A cap has to hold the outer ring of a robot wrist's 70 × 100 mm bearing, which stands 2 mm proud of the wrist's front face, and to carry the 90 × 100 × 6 mm lip seal round the turning flange. The wrist's face is 118 mm square with rounded corners, has four M5 threads on a 98 mm square, and holds a 2 mm O-ring in a 106 mm recess 1.35 mm deep; the flange is 90 mm across from 3.5 to 12 mm in front of that face, and a tool may stand just beyond. The load tilts the bearing with about 29 N m, a 4 mm gauge pin needs a hole 55 mm from the axis midway between two screws, spatter hits the front, and 300 are needed a year.

The cap must squeeze the bearing and not merely touch the wrist. Its rear recess is 1.8 mm deep against a ring that stands 2 mm proud, so 0.2 mm stays open at the face and the screws clamp the ring. The O-ring bridges that gap: 1.35 + 0.2 = 1.55 mm of room for a 2 mm cord.

The seal has a 100 mm seat, 6 mm deep from the front. Between seat and recess a 2 mm lip with a 94 mm opening presses on the ring and clears the flange by 2 mm.

It is milled from both sides out of 6061 plate, 9.8 mm thick, and ends 10 mm in front of the wrist, short of the tool. Four M5 heads are sunk 5.5 mm at the corners. The sides bulge slightly, which leaves 10 mm of metal beside the bores.

CAD program (build123d, mm):

```python
"""Bearing cap. Z points forward along the flange's axis, and the wrist's front face is at z = 82."""

import math
from dataclasses import dataclass
from build123d import *

WAYS = {"X": Vector(1, 0, 0), "Y": Vector(0, 1, 0), "Z": Vector(0, 0, 1)}
PITCH = {3: 0.5, 4: 0.7, 5: 0.8, 6: 1, 8: 1.25, 10: 1.5, 12: 1.75, 16: 2, 20: 2.5}  # ISO 261 coarse threads
CLEAR = {3: 3.4, 4: 4.5, 5: 5.5, 6: 6.6, 8: 9, 10: 11, 12: 13.5}  # ISO 273 clearance holes
HEAD = {3: (5.5, 2.5), 4: (7, 3), 5: (8.5, 4), 6: (10, 5), 8: (13, 6), 10: (16, 8), 12: (18, 10)}  # ISO 4762: head, key
LEAD_IN = 0.5
CLAMP_GAP = 0.2  # stays open behind a piece that clamps a bearing ring, so that a ring 0.1 under its width is still squeezed


def way(axis):
    """The direction of "+X", "-Y" and so on."""
    return WAYS[axis[-1]] * (-1 if axis[0] == "-" else 1)


def point(axis, level, spot=(0, 0)):
    """A spot on the plane across an axis: (y, z) across X, (x, z) across Y, (x, y) across Z."""
    u, v = spot
    return Vector({"X": (level, u, v), "Y": (u, level, v), "Z": (u, v, level)}[axis[-1]])


def at(axis, level, spot=(0, 0), turn=0):
    """The place of a round part whose own z points along the axis."""
    return Location(Plane(point(axis, level, spot), point(axis, 0, (1, 0)), way(axis))) * Rot(0, 0, turn)


def polar(r, angle, centre=(0, 0)):
    return centre[0] + r * math.cos(math.radians(angle)), centre[1] + r * math.sin(math.radians(angle))


def grid(us, vs):
    return [(u, v) for u in us for v in vs]


@dataclass(frozen=True)
class Holes:
    """Equal holes in a face that looks along axis. kind: drilled, tapped or reamed; head: a counterbore (diameter, depth)."""
    axis: str
    level: float
    spots: list
    d: float
    depth: float
    kind: str = "drilled"
    through: bool = False
    head: tuple = None

    @property
    def core(self):
        return round(self.d - PITCH[self.d] + 0.01, 1) if self.kind == "tapped" else self.d

    @property
    def drilled(self):
        return self.depth + 3 * PITCH[self.d] if self.kind == "tapped" and not self.through else self.depth

    def section(self):
        r, top = self.d / 2, 2 if self.head else 0
        mouth = [(self.head[0] / 2, top), (self.head[0] / 2, -self.head[1]), (r, -self.head[1])] if self.head else [(r, top)]
        core = [(self.core / 2, -self.depth), (self.core / 2, -self.drilled)] if self.drilled > self.depth else []
        end = self.drilled + self.through
        return [(0, top), *mouth, (r, -self.depth - self.through), *core, (0, -end)]

    def seats(self, above=0):
        """Where the screws' heads bear, so far above the face or the counterbores' floors."""
        sunk = self.head[1] if self.head else 0
        return [at(self.axis, self.level, spot) * Pos(0, 0, above - sunk) for spot in self.spots]


@dataclass(frozen=True)
class Seat:
    """A stepped bore in a face that looks along axis: (diameter, depth) from the mouth inward, with a lead-in at each step."""
    axis: str
    level: float
    spot: tuple
    steps: list

    @property
    def spots(self):
        return [self.spot]

    def section(self):
        section, top = [(0, 0)], 0
        for d, depth in self.steps:
            section += [(d / 2 + LEAD_IN, -top), (d / 2, -top - LEAD_IN), (d / 2, -depth)]
            top = depth
        return [*section, (0, -top)]


def cleared(axis, level, spots, size, depth, sunk=0):
    """Through holes for screws of that size, counterbored so deep."""
    return Holes(axis, level, spots, CLEAR[size], depth, through=True, head=(math.ceil(HEAD[size][0] + 1), sunk) if sunk else None)


def reamed(axis, level, spots, d, depth, through=False):
    return Holes(axis, level, spots, d, depth, "reamed", through)


def spans(circles):
    """The straights of an outline, each from one circle to the next."""
    lines = []
    for (x0, y0, r0), (x1, y1, r1) in zip(circles, circles[1:] + circles[:1]):
        angle = math.degrees(math.atan2(y1 - y0, x1 - x0) - math.acos((r0 - r1) / math.hypot(x1 - x0, y1 - y0)))
        lines.append((Vector(polar(r0, angle, (x0, y0))), Vector(polar(r1, angle, (x1, y1)))))
    return lines


def outline(circles, inset=0):
    """The face inside straights and arcs that wrap these circles anticlockwise."""
    if len(circles) == 1:
        return disc(2 * (circles[0][2] - inset), circles[0][:2])
    lines, edges = spans([(x, y, r - inset) for x, y, r in circles]), []
    for (a, b), (c, _) in zip(lines, lines[1:] + lines[:1]):
        edges.append(Edge.make_line(a, b))
        if (c - b).length > 1e-6:
            edges.append(Edge.make_tangent_arc(b, b - a, c))
    return Face(Wire(edges))


def disc(d, spot=(0, 0)):
    return Pos(*spot) * Face(Wire.make_circle(d / 2))


def across(axis, level):
    return {"X": Plane.YZ.offset(level), "Y": Plane.XZ.offset(-level), "Z": Plane.XY.offset(level)}[axis]


def pad(sketch, axis, start, end, mode=Mode.ADD):
    """Extrudes one face, or a list of them, along an axis from start to end."""
    faces = [across(axis, start) * face for face in (sketch if isinstance(sketch, list) else sketch.faces())]
    return extrude(faces, abs(end - start), dir=WAYS[axis] * math.copysign(1, end - start), mode=mode)


def lathe_solid(section):
    """The solid of a section (radius, z) about z."""
    return Solid.revolve(Face(Wire.make_polygon([(r, 0, z) for r, z in section])), 360, Axis.Z)


def machine(*features):
    """Cuts holes and seats into the part that is being built."""
    tools = [at(feature.axis, feature.level, spot) * lathe_solid(feature.section()) for feature in features for spot in feature.spots]
    if tools:
        add(tools, mode=Mode.SUBTRACT)


GAUGE = 5
WRIST_BLOCK_X = (54, 82)
CAP_SPOTS = grid((-49, 49), (-49, 49))
FLANGE_GAUGE = reamed("+Z", 94, [(0, -40.5)], GAUGE - 1, 5)
CAP_X = (WRIST_BLOCK_X[1] + CLAMP_GAP, 92)
CAP = [circle for angle in (45, 135, 225, 315) for circle in ((*polar(CAP_SPOTS[-1][0] * math.sqrt(2), angle), 9), (*polar(14, angle + 225), 74))]
CAP_SEAL_SEAT = Seat("+Z", CAP_X[1], (0, 0), [(100, 6), (94, 11)])
CAP_BEARING_SEAT = Seat("-Z", CAP_X[0], (0, 0), [(100, 2 - CLAMP_GAP)])
CAP_SCREW_HOLES = cleared("+Z", CAP_X[1], CAP_SPOTS, 5, CAP_X[1] - CAP_X[0], 5.5)
CAP_GAUGE = reamed("+Z", CAP_X[1], [(0, -55)], FLANGE_GAUGE.d, 5)

with BuildPart() as cap:
    pad(outline(CAP), "Z", *CAP_X)
    machine(CAP_SEAL_SEAT, CAP_BEARING_SEAT, CAP_SCREW_HOLES, CAP_GAUGE)

result = cap.part
```
